Needed: a ring nut that keeps the rod gland in the end of a hydraulic cylinder, 150 a year.

- It screws into a housing threaded M125 x 2. From the gland's flange to the housing's end there are 24 mm, and nothing should stand out beyond.
- The gland's flange, 122 mm in diameter, takes the nut's pressure. The gland's tail, 78 mm in diameter, comes through the middle and is centred elsewhere; the nut must not touch it.
- Outward force: up to 241 kN, when a blow on the grab raises the oil to 320 bar.
- It must come out in a workshop after years in mud, with an ordinary pin spanner.

The nut fills the 24 mm and ends flush, so all of that length carries thread. Taking half of it as metal in shear, π × 124 × 24/2 = 4,670 mm² carry 241 kN at 52 MPa. S355 does that easily, and I turn the ring from tube to save drilling out the middle.

The bore is 80 mm, which leaves 1 mm all round the gland's tail. The nut can then sit slightly askew in its thread without pushing the gland off centre.

A hexagon would have to stand out of the housing, so the outer face has four blind holes instead, 8 mm wide and 8 mm deep, on a 102 mm circle. They lie midway between bore and thread, and a pin spanner fits them. A 1 mm chamfer at the inner end starts the thread.

Nothing in the nut's shape locks it, and the grab's blows could work it loose until the gland comes out under pressure. It therefore goes in with a few drops of low-strength threadlocker on the thread, which the pin spanner can still break.

The part in OpenSCAD (millimetres):

```openscad
// Gland nut.

$fn = 192;

LEAD = 1;  // chamfer that starts the thread
GLAND_TAIL = [78, 24];
HEAD_THREAD = [125, 2];  // goes in with a few drops of low-strength threadlocker
NUT_BORE = 80;
SPANNER_HOLE = [8, 8];  // diameter, depth
SPANNER_CIRCLE = 102;
eps = 0.01;

d = HEAD_THREAD[0];
length = GLAND_TAIL[1];

module body() {
    rotate_extrude()
        polygon([
            [NUT_BORE / 2, 0],
            [d / 2 - LEAD, 0],
            [d / 2, LEAD],
            [d / 2, length],
            [NUT_BORE / 2, length]
        ]);
}

module spanner_holes() {
    for (a = [45 : 90 : 315])
        rotate([0, 0, a])
            translate([SPANNER_CIRCLE / 2, 0, length - SPANNER_HOLE[1]])
                cylinder(d = SPANNER_HOLE[0], h = SPANNER_HOLE[1] + eps);
}

difference() {
    body();
    spanner_holes();
}
```
